On one side of a robot's wrist, motor leads cross the tilt axis and bend with every move. They need a cover against oil mist, dust and knocks, IP54, that fitters can take off to reach the plugs.

Datum: the tilt axis and the wrist's machined side face. That face is a disc of 102 mm radius round the axis, running through a waist 104 mm wide, 125 mm back, into a tail 140 mm wide that ends 325 mm behind the axis. M6 threads, 13 mm deep, wait at 89 mm radius, one straight ahead and one at 100° to either side of it, and at 240 mm back, 57 mm to each side.

Under the cover a cable clamp turns with the hand, within 45 mm of the axis; its screw heads stand 50 mm above the face. A fixed clamp 160 mm back stands 43 mm high. A 0.4 mm gasket seals the joint. Every gram here is carried at full reach. 1,500 a year.

The turning clamp sets the height. Its screw heads reach 50 mm, so the inside is 52 mm high and the outside 58 mm.

The shape is a deep shell with bosses, needed 1,500 times a year at the end of a long arm. That suits aluminium A356 in a gravity die, which pays for itself over such numbers. The walls are about 6 mm everywhere, with 2° of draft and a 5 mm radius round the outer edge. Only the rim is faced, from 3 mm of stock, so that it lies flat on its gasket.

The outline follows the wrist's face. Five bosses run into the wall, so they stiffen it and leave the middle free for the moving leads. The screws pass down through them, with heads sunk in counterbores 13 mm deep. There they are out of the way of knocks and open to a key from outside.

The model, in FreeCAD:

```python
"""Wrist cable cover. Y is the tilt axis and +X points ahead; the origin is the wrist's centre, so the wrist's side face lies at Y = 94."""

import math
import FreeCAD as App
import Part
from FreeCAD import Vector

STOCK = 3  # on cast faces that are machined
MOUTH_BREAK = 0.5
CLEAR = 6.6
SINK = 11
PRONG_OUT = 94
CABLE_LID_H = 58
CABLE_SIDE = [(0, 0, 102), (-125, 88, -36), (-180, 52, 18), (-307, 52, 18), (-307, -52, 18), (-180, -52, 18), (-125, -88, -36)]


def polar(pcd, angles):
    return [(pcd / 2 * math.cos(math.radians(a)), pcd / 2 * math.sin(math.radians(a))) for a in angles]


def belt(wheels, y, grow=0):
    """A belt laid anticlockwise round wheels (x, z, radius); a negative radius is a hollow."""
    wheels = [(Vector(x, y, z), r + grow) for x, z, r in wheels]
    runs = [math.atan2((b - a).z, (b - a).x) - math.asin((s - r) / (b - a).Length) for (a, r), (b, s) in zip(wheels, wheels[1:] + wheels[:1])]

    def touch(wheel, run):
        return wheel[0] + Vector(math.sin(run), 0, -math.cos(run)) * wheel[1]

    edges = []
    for k, wheel in enumerate(wheels):
        wrap = (runs[k] - runs[k - 1]) % math.copysign(math.tau, wheel[1])
        edges.append(Part.Arc(*(touch(wheel, runs[k - 1] + wrap * f) for f in (0, 0.5, 1))).toShape())
        edges.append(Part.LineSegment(touch(wheel, runs[k]), touch(wheels[(k + 1) % len(wheels)], runs[k])).toShape())
    return Part.Wire(edges)


def dish(wheels, start, end, edge, grow=0, draft=2):
    """A drafted extrusion with its far edge rounded."""
    narrow = abs(end - start) * math.tan(math.radians(draft))
    solid = Part.makeLoft([belt(wheels, start, grow), belt(wheels, end, grow - narrow)], True, True)
    if not edge:
        return solid
    far = [e for e in solid.Edges if abs(e.CenterOfMass.y - end) < 0.001]
    return solid.makeFillet(edge, far)


CABLE_LID_TAPS = polar(178, (-100, 0, 100)) + [(-240, s * 57) for s in (-1, 1)]
CABLE_LID_GRIP = CABLE_LID_H - 13


def lid_boss(x, z):
    """Round a screw, and run into the wall."""
    out = math.degrees(math.atan2(z, x if x > -100 else 0))
    return [(x, z, 11), *[(x + u, z + v, 2.5) for u, v in polar(26, (out - 54, out + 54))]]


def wrist_cable_cover_casting():
    cover = dish(CABLE_SIDE, PRONG_OUT - STOCK, PRONG_OUT + CABLE_LID_H, 5)
    cover = cover.cut(dish(CABLE_SIDE, PRONG_OUT - STOCK, PRONG_OUT + CABLE_LID_H - 6, 3, grow=-6))
    bosses = [dish(lid_boss(x, z), PRONG_OUT + CABLE_LID_H - 5, PRONG_OUT - STOCK, 0) for x, z in CABLE_LID_TAPS]
    return cover.fuse(bosses).removeSplitter()


piece = wrist_cable_cover_casting()

# The machined face toward the wrist
piece = piece.cut(Part.Face(belt(CABLE_SIDE, PRONG_OUT, 2)).extrude(Vector(0, -STOCK - 1, 0)))

# Counterbored clearance holes that lie open to the hand
top = PRONG_OUT + CABLE_LID_H
for x, z in CABLE_LID_TAPS:
    at = Vector(x, top, z)
    piece = piece.cut(Part.makeCylinder(CLEAR / 2, CABLE_LID_H + 1, at, Vector(0, -1, 0)))
    piece = piece.cut(Part.makeCylinder(SINK / 2, CABLE_LID_H - CABLE_LID_GRIP, at, Vector(0, -1, 0)))
    # Breaks the edge of each hole.
    piece = piece.cut(Part.makeCone(SINK / 2 - MOUTH_BREAK, SINK / 2 + 2 * MOUTH_BREAK, 3 * MOUTH_BREAK, Vector(x, top - 2 * MOUTH_BREAK, z), Vector(0, 1, 0)))

result = piece
Part.show(result)
```
